- Closes one end of a mirror box through which a camera inspects chips, and keeps stray light out. It comes off when the mirror is fitted or cleaned.
- The box is a rectangular tube, 100 wide and 125 high with 8 mm walls, standing on a flat steel deck.
- Datum: the middle of the tube's lower edge. The end face has M4 threads in the side walls at (±46, 17.5) and (±46, 107.5).
- No load apart from handling.
- Clean indoor air; nothing inside may reflect light into the lens.
- 20 needed a year.

This is a flat cover, so the work is in its edges. It matches the tube's 100 mm width, but it is 124 mm high and starts 1 mm above the deck. Without that gap, a lid screwed on slightly low would lift the box or jam.

The threads are only 4 mm from the tube's sides. Holes of 4.8 mm give the M4 screws some play for alignment and leave 1.6 mm of metal at the edge. A button head of 7.6 mm still ends 0.2 mm inside the outline.

Aluminium sheet 4 mm thick lies flat against the end face without a gasket or a folded rim. It is laser cut, its screw holes are drilled, and it is anodised black so that the inner face doesn't throw light back.

The part in CadQuery (millimetres):

```python
"""Station lid."""

import cadquery as cq


def both(size, middle=0):
    return (middle - size, middle + size)


CLEAR = {3: 3.4, 4: 4.5, 5: 5.5, 6: 6.6, 8: 9, 10: 11, 12: 13.5}
STATION_SECTION = (100, 125, 8)
STATION_END = 4
STATION_TAPS = [
    (x, y)
    for x in both(STATION_SECTION[0] / 2 - STATION_SECTION[2] / 2)
    for y in both(45, STATION_SECTION[1] / 2)
]


def make_station_lid():
    w, h, _ = STATION_SECTION
    return (
        cq.Workplane("XY")
        .center(0, (h + 1) / 2)
        .rect(w, h - 1)
        .extrude(STATION_END)
        .edges("|Z")
        .fillet(1)
        .faces(">Z")
        .workplane(origin=(0, 0, 0))
        .pushPoints(STATION_TAPS)
        .hole(CLEAR[4] + 0.3)
    )


result = make_station_lid()
```
